Each of a drone's six arms is a thin-walled laminate tube, gripped at its root between a flat deck above and a flat metal ring below. Design the gripping piece; two of them, one turned over, hold one arm. Datum: tube axis, amid the bolts; x along the arm.

- Tube: 40 mm outside.
- Deck and ring faces: 24 mm above and below the axis.
- Four M5 bolts through everything at x = ±20, y = ±26.5, 4 kN each.
- Load: 147 N upward at the rotor, x = 704.
- An M4 screw from the deck side, at x = 0, y = 0, enters the tube and fixes its place.
- Button heads, 7.6 across and 2.2 high, stand on the ring at x = 0, y = ±26.5.
- A rubber seal begins at x = 27.4. Keep within 40 mm either side of the axis.
- 36,000 pieces a year.

The root moment is 147 N x 0.704 m = 103 N m. If prying alone carried it, each outer bolt would see 103 / (2 x 0.040) = 1.3 kN, well under its 4 kN preload.

At 36,000 a year a die casting in A380 pays, and one shape serves above and below. The 52 mm long seat lies in a 3 mm shell.

Bolts beside an open gap would bend that shell. So heels start 29 mm off the axis, outside the bolts, 0.05 mm short of the parting plane. The halves squeeze the tube first, then meet on the heels. Nearer the tube each half stands back 0.5 mm, so the grip isn't lost.

As cast, that order wouldn't be sure. The heels leave only 0.1 mm between the two halves, and even precision die casting scatters by about 0.05 mm a half, which can use it all up before the tube's own scatter counts. The heels could then meet on a loose tube. So seat and heels are cast with 0.4 mm of stock and machined in one setting, the seat's floor 19.95 ± 0.02 mm from the heels. That costs each piece a milling step. The tube's designer is asked to have the tube ground to 40 mm, +0.05/-0. The squeeze is then at least 40.00 - 2 x 19.97 = 0.06 mm, and at most 40.05 - 2 x 19.93 = 0.19 mm.

Bosses of 11.6 mm lead the bolt load from deck and ring to the tube and the heels. A web joins the two on each side against shear, and dips to 18 mm to clear the button heads. A small central boss is tapped M4 for the locating screw.

The model, in FreeCAD:

```python
"""Root clamp. One half; two of them, drawn together between deck and root ring, grip an inner tube. Heels outside the bolts keep these from bending the shell."""

import FreeCAD as App
import Part
from FreeCAD import Vector
from math import radians, tan

X, Y, Z = Vector(1, 0, 0), Vector(0, 1, 0), Vector(0, 0, 1)
NZ = Vector(0, 0, -1)
SIDES = (1, -1)


def slope(angle):
    return tan(radians(angle))


CLEARANCE = {3: 3.4, 4: 4.5, 5: 5.5}  # ISO 273, medium
DECK_Z = 24
CLAMP_L = 52
CLAMP_WALL = 3
CLAMP_GAP = 0.5
CLAMP_BOLTS, CLAMP_BOSS = [(x, y) for x in (-20, 20) for y in (-26.5, 26.5)], 11.6
CLAMP_HEEL, HEEL_GAP = 29, 0.05  # from so far off the axis outward, the halves meet once the tube is gripped
CLAMP_STOCK = 0.4  # on seat and heels as cast; machined in one setting, the seat's floor 19.95 +/- 0.02 from the heels, for a tube of 40 +0.05/-0
CLAMP_WEB, WEB_R = 18, 24  # a web joins the two bosses of each side; it dips to that height on this radius, clear of the ring's screw
INNER_D = 40


def centred(width, height, z, r=0):
    """A rectangular wire about the Z axis, with corners of radius r."""
    u, v = width / 2 - r, height / 2 - r
    corners = [(u, v), (-u, v), (-u, -v), (u, -v)]
    if not r:
        points = [Vector(x, y, z) for x, y in corners]
        return Part.makePolygon(points + points[:1])
    arcs = [Part.makeCircle(r, Vector(x, y, z), Z, 90 * i, 90 * (i + 1)) for i, (x, y) in enumerate(corners)]
    edges = []
    for arc, following in zip(arcs, arcs[1:] + arcs[:1]):
        edges += [arc, Part.makeLine(arc.Vertexes[-1].Point, following.Vertexes[0].Point)]
    return Part.Wire(edges)


def pad(width, height, start, end, draft, r=0):
    """A rectangular block with corners of radius r; it narrows by its draft from start to end."""
    by = 2 * (end - start) * slope(draft)
    return Part.makeLoft([centred(width, height, start, r), centred(width - by, height - by, end, r)], True, True)


def slab(start, end):
    """A plain block, wider and longer than the clamp."""
    return Part.makeBox(2 * CLAMP_L, 80, end - start, Vector(-CLAMP_L, -40, start))


def barrel(d):
    """A cylinder along the tube, longer than the clamp; its seam lies underneath."""
    return Part.makeCylinder(d / 2, 2 * CLAMP_L, Vector(CLAMP_L, 0, 0), -X)


def boss(d, at, way, length, draft):
    """A round boss, or the core of a hole, that narrows by its draft."""
    return Part.makeCone(d / 2, d / 2 - length * slope(draft), length, at, way)


def clamp_relief():
    """Between the heels the halves stay apart."""
    return pad(2 * CLAMP_L, 2 * CLAMP_HEEL, -CLAMP_STOCK, CLAMP_GAP, 10)


drilled = True

far, side = CLAMP_BOLTS[-1]
web = pad(2 * far, CLAMP_WALL, CLAMP_GAP, DECK_Z, 1.2)
web = web.cut(Part.makeCylinder(WEB_R, 2 * CLAMP_WALL, Vector(0, -CLAMP_WALL, CLAMP_WEB + WEB_R), Y))

clamp = barrel(INNER_D + 2 * CLAMP_WALL).fuse(slab(-CLAMP_STOCK, CLAMP_GAP + CLAMP_WALL))
clamp = clamp.common(pad(CLAMP_L, 65, HEEL_GAP - CLAMP_STOCK, DECK_Z, 1.5, 5)).removeSplitter()
clamp = clamp.fuse(boss(9, Vector(0, 0, DECK_Z), NZ, 3, -3))
for s in SIDES:
    clamp = clamp.fuse(web.translated(Vector(0, s * side, 0)))
for x, y in CLAMP_BOLTS:
    clamp = clamp.fuse(boss(CLAMP_BOSS, Vector(x, y, CLAMP_GAP), Z, DECK_Z - CLAMP_GAP, 1.2)).removeSplitter()
    clamp = clamp.cut(boss(CLEARANCE[5], Vector(x, y, DECK_Z), NZ, DECK_Z + CLAMP_STOCK, -1.5))
clamp = clamp.cut(clamp_relief())
clamp = clamp.cut(barrel(INNER_D - 2 * CLAMP_STOCK))
if drilled:  # heels and seat are machined first
    clamp = clamp.cut(slab(-CLAMP_STOCK, HEEL_GAP))
    clamp = clamp.cut(barrel(INNER_D))
    clamp = clamp.cut(Part.makeCylinder(4 / 2, 8, Vector(0, 0, DECK_Z), NZ))

result = clamp.removeSplitter()
Part.show(result)
```
